Needed: the upper half of a finger module's housing on a force-feedback glove, 200 a year. It must keep a finger link's two bearings and its servo horn in one line.

Datum: the link's axis, along y; x forward, z up. The lower half meets it at z 0. That half is U-shaped, x −15 to 11, 28 wide, arms 3.5, bar 3.8 at the rear. It has screw pilots for 1.7 × 12 screws at x −12.6 and 8.6, y ±12.25, and a notch 8.3 wide and 5 deep in the −y arm at x 0.

On the −y side a pin of 3.98 mm, head 5.6, carries a ball bearing centred at y −6.2; the pin must be set endways, then locked. On the +y side sit a bush of 9.6, y 10.95 to 12.2, and a horn with a 6 mm hub and an arm 3.4 wide and 1 thick, y 12.2 to 13.2, back to x −8.8. The bush carries the 8 mm trunnion of the link's bracket. The bracket's web, 5.2 in radius, turns at y 10.2 to 10.9 and so needs room in the arm's inner face.

Each bearing may see 81 N. The horn passes 0.25 N m.

The pin's load sits 6 mm inside the middle of its arm, so 81 N gives 0.49 N m on an arm only 3.5 mm wide. I estimate nearly 190 MPa at the worst spot, still to be tested. Printed nylon breaks at about 45; 6061-T6 yields at 240. So the cap is milled from flat bar.

It is 4.6 mm high, with ribs to 5.8 mm along the arms between the screws, where the bending is. A block 8 mm wide and 4.8 mm deep hangs into the lower half's notch. It gives the pin a full round bore of 4 mm and room for an M1.6 set screw from below. The pin's head has a shallow counterbore.

The pin's bore, the bush's seat and the horn's 1.1 mm slot are all cut in one set-up, so their line doesn't depend on how the cap fits its mate. Paint is masked off the seats.

CAD program (build123d, mm):

```python
"""Yoke cap. It holds the idler pin, the trunnion's bush and the horn in one line."""

from build123d import *

Y = Vector(0, 1, 0)
Z = Vector(0, 0, 1)
CUT = Mode.SUBTRACT
CLEAR = 2.0
PLAY, LEAD = 0.2, 0.3
YOKE_W = 28
YOKE_IN = 21
YOKE_REAR = -15
YOKE_BAR = -11.2
YOKE_FRONT = 11
YOKE_R = 1.6
ARM_T, ARM_Y = (YOKE_W - YOKE_IN) / 2, (YOKE_W + YOKE_IN) / 4
CAP_SCREWS = [(x, way * ARM_Y) for x in (-12.6, 8.6) for way in (1, -1)]
CAP_H, CAP_TOP, CAP_INSIDE_R, RIB_X, RIB_R, EDGE_ROUND = 4.6, 5.8, 2.2, (-10.4, 6.4), 1.5, 1
BLOCK_L = 8
BLOCK_H = 4.8
SET_SCREW_D = 1.6
CAP_SLOT = 1.1
NOSE_ROOM_R = 2
IDLER_SPOT = 6.4
IDLER_SPOT_H = 0.4
IDLER_BORE = 4
IDLER_NECK = IDLER_SPOT_H - YOKE_W / 2
SET_SCREW_Y = (IDLER_NECK - YOKE_IN / 2) / 2
HORN_D = 6
HORN_Y1 = 13.2
HORN_L = 8.8
HORN_W = 3.4
HORN_T = 1
WEB_R = 5.2
WEB_Y1 = 10.9
TRUNNION_D = 8
RING_D = 9.6
RING_Y1 = HORN_Y1 - HORN_T
NOSE_ROOM, NOSE_ROOM_Y, SHOULDER_X = CAP_TOP + PLAY, WEB_Y1 + PLAY, (RING_D + TRUNNION_D) / 4
EYE_LEAD = 0.2


def hole(at, along, d, depth, **more):
    return dict(at=list(Vector(at)), along=list(Vector(along)), d=d, depth=depth, **more)


def rod(at, along, d, length):
    return Solid.make_cylinder(d / 2, length, Plane(at, z_dir=along))


def drilled(holes):
    """What drill, reamer, tap and countersink take out."""
    solids = [rod(h["at"], h["along"], h.get("ream", h.get("tap", h["d"])), h["depth"]) for h in holes]
    for h in (h for h in holes if "countersink" in h):
        solids.append(Solid.make_cone(h["countersink"] / 2, 0, h["countersink"] / 2, Plane(h["at"], z_dir=h["along"])))
    return solids


def reamed(at, along, d, depth, lead=LEAD):
    return hole(at, along, round(d - 0.2, 2), depth, ream=d, countersink=d + 2 * lead)


def block(x0, x1, y0, y1, z0, z1):
    return Solid.make_box(x1 - x0, y1 - y0, z1 - z0, Plane((x0, y0, z0)))


def yoke_outline():
    with BuildSketch() as sketch:
        with Locations(((YOKE_REAR + YOKE_FRONT) / 2, 0)):
            Rectangle(YOKE_FRONT - YOKE_REAR, YOKE_W)
        with Locations((YOKE_BAR, 0)):
            Rectangle(YOKE_W, YOKE_IN, align=(Align.MIN, Align.CENTER), mode=CUT)
        fillet([v for v in sketch.vertices() if abs(v.X - YOKE_BAR) > 1], YOKE_R)
    return sketch.sketch


def mouth(x, y, width):
    """The lead-in round a slot in the parting face of yoke and cap, from the flexion axis to x"""
    with BuildPart() as lead_in:
        with BuildSketch():
            with Locations((x / 2, y)):
                SlotCenterToCenter(abs(x), width + 2 * LEAD)
        extrude(amount=LEAD, taper=45)
        mirror(about=Plane.XY)
    return lead_in.part


def horn_seat(slot):
    """Half in the yoke and half in its cap: a round for the horn's hub, open so that a driver reaches its screw, and a slot for its arm"""
    with BuildPart() as seat:
        add(rod((0, 0, 0), Y, HORN_D, YOKE_W))
        with BuildSketch():
            with Locations((-HORN_L / 2, HORN_Y1 - HORN_T / 2)):
                SlotCenterToCenter(HORN_L, slot)
        extrude(amount=HORN_W / 2, both=True)
        add(mouth(-HORN_L, HORN_Y1 - HORN_T / 2, slot))
    return seat.part


def trunnion_seat(deeper=0.0):
    """Half in the yoke and half in its cap: the seat of the trunnion's bush, and room for the bracket's web"""
    with BuildPart() as seat:
        add([rod((0, 0, 0), Y, RING_D, RING_Y1 + deeper), mouth(SHOULDER_X, RING_Y1 + deeper - LEAD, 2 * LEAD)])
        with BuildSketch():
            with Locations((0, NOSE_ROOM_Y - NOSE_ROOM_R)):
                SlotCenterToCenter(2 * WEB_R, 2 * NOSE_ROOM_R)
        extrude(amount=NOSE_ROOM, both=True)
    return seat.part


SET_SCREW_HOLE = hole((0, SET_SCREW_Y, -BLOCK_H), Z, 1.25, BLOCK_H, tap=SET_SCREW_D, tap_depth=BLOCK_H - 1)

with BuildPart() as cap:
    with BuildSketch() as outline:
        add(yoke_outline())
        fillet([v for v in outline.vertices() if abs(v.X - YOKE_BAR) < PLAY], CAP_INSIDE_R)
    extrude(amount=CAP_H)
    with BuildSketch(Plane.XY.offset(CAP_H)):
        with Locations(*[(sum(RIB_X) / 2, way * ARM_Y) for way in (1, -1)]):
            RectangleRounded(RIB_X[1] - RIB_X[0], ARM_T, RIB_R)
    extrude(amount=CAP_TOP - CAP_H)
    fillet(cap.edges().group_by(Axis.Z)[-1], EDGE_ROUND)
    add(block(-BLOCK_L / 2, BLOCK_L / 2, -YOKE_W / 2, -YOKE_IN / 2, -BLOCK_H, 0))
    add([horn_seat(CAP_SLOT), trunnion_seat()], mode=CUT)
    add(rod((0, -YOKE_W / 2, 0), Y, IDLER_SPOT, IDLER_SPOT_H), mode=CUT)
    add(drilled([reamed((0, IDLER_NECK, 0), Y, IDLER_BORE, ARM_T, EYE_LEAD), SET_SCREW_HOLE]), mode=CUT)
    add([rod((x, y, 0), Z, CLEAR, CAP_H) for x, y in CAP_SCREWS], mode=CUT)

result = cap.part
```
